- Seals a robot's rear connection box against its pedestal, so that clean air inside stays above the booth's pressure.
- Datum: centre of the box's steel frame, y up.
- Frame: 214 x 296 mm outside, 172 x 246 mm inside, 3 mm thick.
- Pedestal: flat painted steel with a window of 140 x 210 mm on the same centre.
- Eight M4 screws at x = ±101 and y = -110, -8, 93 and 139. A steel shim ring, 8 mm across and 1 mm thick, sits round each and sets the gap.
- Up to 500 Pa inside; paint solvents outside.
- Must seal again after the box has been off.
- One per robot, 150 a year.

Screws this far apart can't press solid rubber evenly, so I use a soft closed-cell sponge. It is FKM, because paint solvents reach its outer edge. FKM bears white spirit and xylene, but the ketones and acetates in many paints and thinners swell it. So look at that edge whenever the box is off, and fit a new gasket if it has swollen. The sheet is 1.5 mm thick and the shim rings stop it at 1 mm, so it is squeezed by a third however hard the screws are driven.

It is cut flat, with the frame's own outline and opening. That gives a band 21 mm wide at the sides and 25 mm at top and bottom, all of it outside the pedestal's window.

The eight holes are 8 mm, so the sponge holds the shim rings in place while the box is offered up. At the sides they leave 11 mm of unbroken sponge toward the inside and 2 mm outside. Air would have to cross that inner band before it reached a screw.

CAD program (FreeCAD, mm):

```python
"""Box gasket."""

import FreeCAD as App
import Part
from FreeCAD import Vector

GASKET = 1.5
SHIM = {3: 6, 4: 8}  # DIN 988


def level(z, points):
    return [Vector(x, y, z) for x, y in points]


BOX_W = 184
BOX_H = 258
FRAME_W = 214
FRAME_H = 296
FRAME_SCREWS = level(0, [(x, y) for x in (-101, 101) for y in (-110, -8, 93, 139)])


def panel(width, height, corner):
    shape = Part.makeBox(width, height, GASKET, Vector(-width / 2, -height / 2, 0))
    upright = [e for e in shape.Edges if e.BoundBox.ZLength > GASKET / 2]
    return shape.makeFillet(corner, upright)


outline = panel(FRAME_W, FRAME_H, 3)
opening = panel(BOX_W - 12, BOX_H - 12, 5)
screws = FRAME_SCREWS
screw = 4

holes = [Part.makeCylinder(SHIM[screw] / 2, GASKET, p) for p in screws]
sponge = outline.cut([opening] + holes)

result = sponge
Part.show(result)
```
